A small brush motor must stay pressed on its seat in a gearbox, yet come off quickly when worn. Datum: the middle of the motor's front face, z along the motor away from the gearbox. The motor is 20.1 mm round with flats 15.1 apart across x, and 25 long. Its rear boss is 10 mm across and 2.3 high; terminals 0.4 mm thick stand at y = ±7.8. A foam washer, 10 x 14 x 2 mm, lies round the boss. The gearbox's face at z = 0 reaches x = 16.5 and has pilots for 2.2 mm screws at (13, 4.5) and (13, 15.5). A plate lies above at y = 27.9. The side toward -x must stay open for a capacitor. The motor weighs 17 g and stalls at 3.6 mN m. Two holders are needed a year.

Forces are tiny: the stall torque at the edge of one flat, 6.6 mm off centre, is about 0.5 N. What counts is reaching round the motor from two screws on one side. That takes a flange, a cheek, a sloping roof and a tongue in one piece, which powder-printed PA12 gives without supports or assembly.

The 3 mm flange sits on the gearbox. From it a 2 mm cheek runs along the motor's flat with 0.2 mm of play, so the motor can't turn. At the far end a 2 mm tongue rings the rear boss through a 10.4 mm hole and squeezes the foam from 2 to 1.3 mm. The foam takes up the tolerances of motor and print.

The tongue is 14 mm high, which keeps it 0.6 mm from each terminal. Over the motor the roof slopes from 23 mm at the gearbox to 11.5 mm at the tip, clear of the plate. The flat toward -x stays uncovered.

The part in FreeCAD (millimetres):

```python
"""Motor hood. Origin in the middle of the motor's front face."""

import FreeCAD as App
import Part
from FreeCAD import Vector

TAPPING_HOLE = 2.4
MOTOR_AT = (17, 4.5)
BOX_REAR = 33.5
HOOD_SCREWS = [(30, 9), (30, 20)]
LEAD_IN = 0.3
MOTOR_D, MOTOR_FLATS, MOTOR_CAN, MOTOR_CAP = 20.1, 15.1, 20, 5
MOTOR_REAR_BOSS_D = 10
MOTOR_END = MOTOR_CAN + MOTOR_CAP
MOTOR_PLAY = 0.2
CUSHION_D = 14
CUSHION_T = 1.3
HOOD_ROOT, HOOD_TIP, HOOD_SKIRT = 23, 11.5, 7  # heights above the motor's axis
HOOD_WALL, HOOD_FLANGE = 2, 3


def lead_in(part, d, z):
    """Chamfers the mouths of the holes of diameter d at the height z."""
    mouths = [e for e in part.Edges if isinstance(e.Curve, Part.Circle)
              and abs(e.Curve.Radius - d / 2) < 0.001 and abs(e.Curve.Center.z - z) < 0.001]
    return part.makeChamfer(LEAD_IN, mouths)


def motor_body(more=0):
    width = MOTOR_FLATS + 2 * more
    body = Part.makeCylinder(MOTOR_D / 2 + more, MOTOR_END)
    return body.common(Part.makeBox(width, 2 * MOTOR_D, MOTOR_END, Vector(-width / 2, -MOTOR_D, 0)))


side, tongue = MOTOR_FLATS / 2 + MOTOR_PLAY, MOTOR_END + CUSHION_T

profile = [(HOOD_SKIRT, 0), (HOOD_ROOT, 0), (HOOD_TIP, MOTOR_END), (HOOD_SKIRT, MOTOR_END), (HOOD_SKIRT, 0)]
hood = Part.Face(Part.makePolygon([Vector(-side, y, z) for y, z in profile]))
hood = hood.extrude(Vector(2 * side + HOOD_WALL, 0, 0))

# cheek along the motor's flat toward +x, and flange
cheek = Part.makeBox(HOOD_WALL, 2 * HOOD_SKIRT, tongue + HOOD_WALL, Vector(side, -HOOD_SKIRT, 0))
flange = Part.makeBox(BOX_REAR - MOTOR_AT[0] - side, HOOD_ROOT, HOOD_FLANGE, Vector(side, 0, 0))
hood = hood.multiFuse([cheek, flange]).removeSplitter()
hood = hood.cut(motor_body(MOTOR_PLAY))

# tongue that rings the rear boss and presses the motor on its seat
r = CUSHION_D / 2
top, bottom = Vector(0, r, tongue), Vector(0, -r, tongue)
top_end, bottom_end = Vector(side, r, tongue), Vector(side, -r, tongue)
outline = Part.Wire([
    Part.Arc(top, Vector(-r, 0, tongue), bottom).toShape(),
    Part.LineSegment(bottom, bottom_end).toShape(),
    Part.LineSegment(bottom_end, top_end).toShape(),
    Part.LineSegment(top_end, top).toShape(),
])
ring = Part.Face(outline).extrude(Vector(0, 0, HOOD_WALL))
ring = ring.cut(Part.makeCylinder(MOTOR_REAR_BOSS_D / 2 + MOTOR_PLAY, HOOD_WALL + 2, Vector(0, 0, tongue - 1)))
hood = hood.fuse(ring).removeSplitter()
hood = lead_in(hood, MOTOR_REAR_BOSS_D + 2 * MOTOR_PLAY, tongue)

for x, y in HOOD_SCREWS:
    at = Vector(x - MOTOR_AT[0], y - MOTOR_AT[1], -1)
    hood = hood.cut(Part.makeCylinder(TAPPING_HOLE / 2, HOOD_FLANGE + 2, at))

result = hood
Part.show(result)
```
